A furnace's heating may run only while cooling water flows. The switch that proves the flow hangs low on the machine's right side, outside the electrics, and needs a holder.
- The holder is fixed to the outer face of a frame rail that lies 100 to 160 mm above the floor. A slot 115 mm up takes M6 nuts; a cover strip begins at 140 mm.
- The switch's body is 60 mm long, 26 mm high and 28 mm deep, with hose ports at both ends. Its axis must be 76 mm above the floor.
- On its back are two M4 threads, 36 mm apart, and midway between them a boss 11 mm across and 5 mm long. The cable leaves the boss toward the machine's inside, under the rail.
- Hoses may be tugged with 50 N.
- Water at 2 bar may leak, and must then drip on the floor.
- 30 are needed a year.

Any leak should fall clear of the electrics, so the switch hangs below the rail on a plain plate. The plate will get wet; 304 stainless needs no coat that could chip. It is laser-cut from 3 mm sheet, without a bend, and tumbled.

The plate is 60 mm wide, as long as the switch's body, and 65 mm high. Its top is 127 mm above the floor, 13 mm below the cover strip. Two 6.6 mm holes at the slot's height keep it from turning when a hose is pulled. Two 4.5 mm holes take the switch's screws, which go in from behind, under the rail. The 12 mm hole between them lets the boss and its cable through to the inside.

A 50 N tug outward at the switch acts 39 mm below the rail screws. Across their holes this gives 50 × 39 / (46.8 × 3² / 6) = 28 MPa, which 304 bears easily.

The model, in OpenSCAD:

```openscad
// Flow bracket. Hangs on the right side rail, so that a leak at the flow switch drips on the floor.

$fn = 96;

SIDES = [-1, 1];
CLEAR_4 = 4.5;
CLEAR_6 = 6.6;
SLOT = 15;
BASE_Z = 130;  // the rail's centre line, above the floor
FLOW_SWITCH = [400, 76];
FLOW_BRACKET_T = 3;
FLOW_SWITCH_PITCH = 36;

module rounded(u0, u1, v0, v1, radius) {
    offset(r = radius)
        offset(delta = -radius)
            translate([u0, v0])
                square([u1 - u0, v1 - v0]);
}

module flow_bracket_screws(diameter, z) {
    for (s = SIDES)
        translate([FLOW_SWITCH[0] + s * FLOW_SWITCH_PITCH / 2, z])
            circle(d = diameter);
}

y = FLOW_SWITCH[0];
z = FLOW_SWITCH[1];

// The profile is drawn in (y, z) and extruded along x.
rotate([90, 0, 90])
    linear_extrude(height = FLOW_BRACKET_T)
        difference() {
            rounded(y - 30, y + 30, z - 14, BASE_Z - 3, 4);
            flow_bracket_screws(CLEAR_6, BASE_Z - SLOT);
            flow_bracket_screws(CLEAR_4, z);
            translate(FLOW_SWITCH)
                circle(d = 12);
        }
```
